A 3.2 kg battery must stay put when an inspection rover drops off a kerb; take 5 g upward. This part holds it down.

Datum: the top of the battery's tray, under the middle of the battery. The battery is 240 long and 160 wide, and its top is 60 above the tray. A foam pad, 220 x 76 and 3 thick, goes between battery and strap and should be squeezed by 1. Four M4 screws come up through floor and tray at ±136 along the battery and ±25 across; nobody can hold a nut from above. On one end face the terminals begin 48 from the middle line, and they must stay free. Screw heads of an electronics tray hang 66 above the datum. The place is dry. Forty a year.

I fold one strip of 2 mm 5052 sheet into a hat: across the top, down both ends and out into two feet. This alloy bends at an inner radius of 2 mm without cracking.

The underside of the top stands 62 mm above the tray, which leaves 2 mm for the 3 mm pad. The strip's outside is then at 64, below the screw heads. The legs' inner faces are 245 mm apart, so the bends clear the battery's edges. At 80 mm wide the strip covers the pad and stays 8 mm away from the terminals.

At 5 g the battery pushes up with 157 N. Spread over a span of 247 mm, that is 4.8 N m, or 91 MPa in the flat top, about half of yield.

Holes of 5.4 mm in the feet take clinched M4 nuts, so the screws can be driven from below. The feet are folded first.

The part in build123d (millimetres):

```python
"""Battery strap. Lies along x."""

from build123d import *

BOTTOM = 90
SHEET_T, BEND_R = 2, 2  # floor and trays
FLOOR_Z = BOTTOM + SHEET_T
BATTERY, PAD, PAD_SQUEEZE = (160, 240, 58), (76, 220, 3), 1
BATTERY_Z = FLOOR_Z + SHEET_T + PAD[2] - PAD_SQUEEZE
STRAP_W = 80
STRAP_FOOT = 24
BATTERY_PLAY = 0.5
STRAP_TOP = BATTERY_Z + BATTERY[2] + PAD[2] - PAD_SQUEEZE
STRAP_SCREWS = [(x, y) for x in (-25, 25) for y in (-136, 136)]
CLINCH_HOLE = 5.4
CUT = Mode.SUBTRACT


def outline(points, plane=Plane.XZ):
    """A polygon on that plane; a third number rounds its corner."""
    with BuildSketch(plane) as sketch:
        Polygon(*[p[:2] for p in points], align=None)
        for p in points:
            if len(p) > 2:
                fillet(sketch.vertices().sort_by_distance((*p[:2], 0))[0], p[2])
    return sketch.sketch


def bore(profile, points, way):
    """Takes a round tool of that half section (radius, depth) out at each point."""
    with BuildPart(mode=Mode.PRIVATE) as tool:
        revolve(outline([(0, 0), *profile]), Axis.Z)
    with Locations([Plane(p, z_dir=way).location for p in points]):
        add(tool.part, mode=CUT)


def holes(d, depth, points, way=(0, 0, -1), point=False):
    bore([(d / 2, 0), (d / 2, depth), (0, depth + 0.3 * d * point)], points, way)


def folded(points, plane):
    """The section of a sheet folded along these corners of its middle line."""
    with BuildSketch(plane) as sketch:
        with BuildLine():
            FilletPolyline(*points, radius=BEND_R + SHEET_T / 2)
        trace(line_width=SHEET_T)
    return sketch.sketch


def hat(half, low, high, brim):
    return [(-half - brim, high), (-half, high), (-half, low), (half, low), (half, high), (half + brim, high)]


STRAP_HALF = BATTERY[1] / 2 + BATTERY_PLAY + BEND_R + SHEET_T / 2
STRAP_LINE = hat(STRAP_HALF, STRAP_TOP - FLOOR_Z - SHEET_T / 2, SHEET_T / 2, STRAP_FOOT)

with BuildPart() as strap:
    extrude(folded(STRAP_LINE, Plane.XZ), STRAP_W / 2, both=True)
    holes(CLINCH_HOLE, SHEET_T, [(y, x, SHEET_T) for x, y in STRAP_SCREWS])

result = strap.part
```
